This housing encloses a winch's load brake on the end of its gearbox tube and holds the worm's rear bearing in place. Take the tube's end face as datum. The tube is bored 80 mm, with six 3/8-16 tapped holes on a 102 mm circle and a gasket 0.45 mm thick when tight. The bearing's outer ring lies 51 mm inside, and may be pressed only outside a diameter of 67 mm.

Outside the tube, a brake hub of 86 mm diameter turns between 14 and 24 mm from the datum, and brake plates of 96 mm diameter turn or slide between 27 and 55 mm from it. A cover closes the housing at 68 mm, with four 5/16-18 screws on a 116 mm circle, set 15° from the nearest tube screws.

The worm can push outward with 71 kN. The cover pulls with up to 30 kN and carries 95 N m of brake torque. Oil fills the inside; the outside meets mud and salt. 300 are needed each year.

Everything here is round, so I turn it from 6061-T6 aluminium bar, drill it and paint the outside. Joint face and register are cut in one chucking to keep the bearing square.

A 79.9 mm nose, 51.45 mm long, passes the gasket and bears on the outer ring. Bored 67 mm and chamfered outside, its end has 1,290 mm² of face, so 71 kN gives 55 MPa. The six screws share that thrust at about 12 kN each.

The brake chamber is bored 100 mm, leaving 2 mm round the plates. The tube screws sit on 102 mm, half under the wall, so 15.9 mm scallops run down the wall to let their heads reach the floor. With a 132 mm outside, 7 mm of wall remains behind each scallop. The floor is 11.5 mm thick under the heads. The cover's tapped holes fall between the scallops, with about 4 mm of metal left beside them.

The part in CadQuery (millimetres):

```python
"""Brake housing. Its z runs outward along the worm's axis; the tube's end face, the brief's datum, is at z = 140."""

import cadquery as cq

IN = 25.4
UNC_516 = (7.94, IN / 18, 6.6, 8.7)
UNC_38 = (9.53, IN / 16, 8, 10.3)
PLAY = 0.1
EDGE = 0.8
JOINT = 0.45
BEARING_OD = 80
REAR_Y = 89  # outer face of the bearing's outer ring, on which the nose bears
TUBE_Y = 140
TUBE_PCD = 102
SLEEVE_ID = 67
BRAKE_OD, BRAKE_ID, BRAKE_PCD, BRAKE_FLOOR, BRAKE_END, SCALLOP_D = 132, 100, 116, 152, 208, 0.625 * IN
LID_TAP = (18, 22)


def tap(thread, depths):
    """The cutter for a tapped hole and its drill point, down from the origin."""
    r, drill_r = thread[0] / 2, thread[2] / 2
    return (
        cq.Workplane("XZ")
        .polyline([
            (0, 1), (r, 1), (r, -depths[0]), (drill_r, -depths[0]),
            (drill_r, -depths[1]), (0, -depths[1] - 0.3 * thread[2]),
        ])
        .close()
        .revolve(360, (0, 0, 0), (0, 1, 0))
        .val()
    )


joint, spigot = TUBE_Y + JOINT, (BEARING_OD - PLAY) / 2

housing = (
    cq.Workplane("XZ")
    .polyline([
        (SLEEVE_ID / 2, REAR_Y),
        (spigot - EDGE, REAR_Y),
        (spigot, REAR_Y + EDGE),
        (spigot, joint),
        (BRAKE_OD / 2 - EDGE, joint),
        (BRAKE_OD / 2, joint + EDGE),
        (BRAKE_OD / 2, BRAKE_END - EDGE),
        (BRAKE_OD / 2 - EDGE, BRAKE_END),
        (BRAKE_ID / 2, BRAKE_END),
        (BRAKE_ID / 2, BRAKE_FLOOR),
        (SLEEVE_ID / 2, BRAKE_FLOOR),
    ])
    .close()
    .revolve(360, (0, 0, 0), (0, 1, 0))
)

scallops = (
    cq.Workplane("XY", origin=(0, 0, BRAKE_FLOOR))
    .polarArray(TUBE_PCD / 2, 30, 360, 6)
    .circle(SCALLOP_D / 2)
    .extrude(BRAKE_END - BRAKE_FLOOR)
)
tube_holes = (
    cq.Workplane("XY", origin=(0, 0, joint))
    .polarArray(TUBE_PCD / 2, 30, 360, 6)
    .circle(UNC_38[3] / 2)
    .extrude(BRAKE_END - joint)
)
lid_tap = tap(UNC_516, LID_TAP)
lid_holes = (
    cq.Workplane("XY", origin=(0, 0, BRAKE_END))
    .polarArray(BRAKE_PCD / 2, 45, 360, 4)
    .eachpoint(lambda loc: lid_tap.moved(loc), useLocalCoordinates=True)
)

result = housing.cut(scallops).cut(tube_holes).cut(lid_holes)
```
